Inside this electrode, at 460 V, electrons from either of two filaments ionise gas; the ions leave upwards. Datum: beam axis, and the upper face of the lower insulating ring.

- Two rings, 8.97 mm outside, 6 mm bore, 2.6 mm high, must be centred: one below height 0, one standing at 7.2.
- Repeller: 5.97 mm button, its face at 1.0; its foot is at -2.6.
- Extractor: shoulder at 9.9, a 5.97 mm nose down to 8.7.
- Filament coils, 0.75 mm across and 2.7 mm long along x, at y = ±6.5, height 4.5.
- Two upright 1 mm support wires at radius 5.4, at 42° and 222°, ending at 1.8.
- Gaps to other electrodes: 1.0 mm or more.
- The beam is wanted longer in y than in x, and the extractor's field must reach in.
- About 250 °C, in vacuum.
- 600 a year.

The filaments set the diameter: 6.5 - 0.375 - 1.0 leaves a radius of 5.1 mm, so the cup is 10.2 mm across. It is turned from 304L, and the openings are milled.

Each end has a 9 mm seat, 1.2 mm deep, which centres its ring with 0.03 mm of play. The rest of each ring stands out and keeps at least 1.4 mm to the repeller's foot and the extractor. The 8.4 mm bore leaves a narrow shoulder for the lower ring to bear on.

Two windows, 1 mm high and centred on the coils, open 3.1 mm wide at the bore, a little more than a coil's length. The ions leave by a 3 x 6 mm slit, long in y, in a roof 0.5 mm thick. Thin metal and a wide slit let the extractor's field in, while 6 mm still fits within the ring's bore. Shallow grooves, 3 mm long, place the support wires for welding.

The part in build123d (millimetres):

```python
"""Anode. Electrons enter by two narrow windows; the extractor's field reaches in by the wide slit in the roof.

Here z = 0 is the cup's lower rim, at -1.2 in the brief's heights.
"""

from build123d import *

ANODE_D, ANODE_H, ANODE_BORE, ANODE_ROOF = 10.2, 9.6, 8.4, 0.5
RING_D = 9
RING_SEAT = 1.2
WINDOW_H, WINDOW_Y, WINDOW_DOWN, EXIT_SLIT = 1, 3.9, 3.9, (3, 6)
STAY_WIRE = 1
STAY_LAP = 3
ANODE_STAY_R = 5.4
STAY_GROOVE_D = 1.2
ANODE_STAY_ANGLE = 42
ON_BASE = (Align.CENTER, Align.CENTER, Align.MIN)


def polar(radius, angle, z=0):
    return Vector(radius, 0, z).rotate(Axis.Z, angle)


STAY_GROOVES = [polar(ANODE_STAY_R + (STAY_GROOVE_D - STAY_WIRE) / 2, ANODE_STAY_ANGLE + a) for a in (0, 180)]

with BuildPart() as anode:
    Cylinder(ANODE_D / 2, ANODE_H, align=ON_BASE)
    Cylinder(ANODE_BORE / 2, ANODE_H - RING_SEAT - ANODE_ROOF, align=ON_BASE, mode=Mode.SUBTRACT)
    with Locations(Plane.XY.offset(ANODE_H), -Plane.XY):
        Hole(RING_D / 2, RING_SEAT)
    with BuildSketch(Plane.XY.offset(ANODE_H - WINDOW_DOWN)):
        with GridLocations(0, 2 * WINDOW_Y + ANODE_D, 1, 2):
            Rectangle(ANODE_D, ANODE_D)
    extrude(amount=WINDOW_H / 2, both=True, mode=Mode.SUBTRACT)
    with BuildSketch():
        SlotOverall(EXIT_SLIT[1], EXIT_SLIT[0], rotation=90)
    extrude(amount=ANODE_H, mode=Mode.SUBTRACT)
    with Locations(*STAY_GROOVES):
        Cylinder(STAY_GROOVE_D / 2, STAY_LAP, align=ON_BASE, mode=Mode.SUBTRACT)

result = anode.part
```
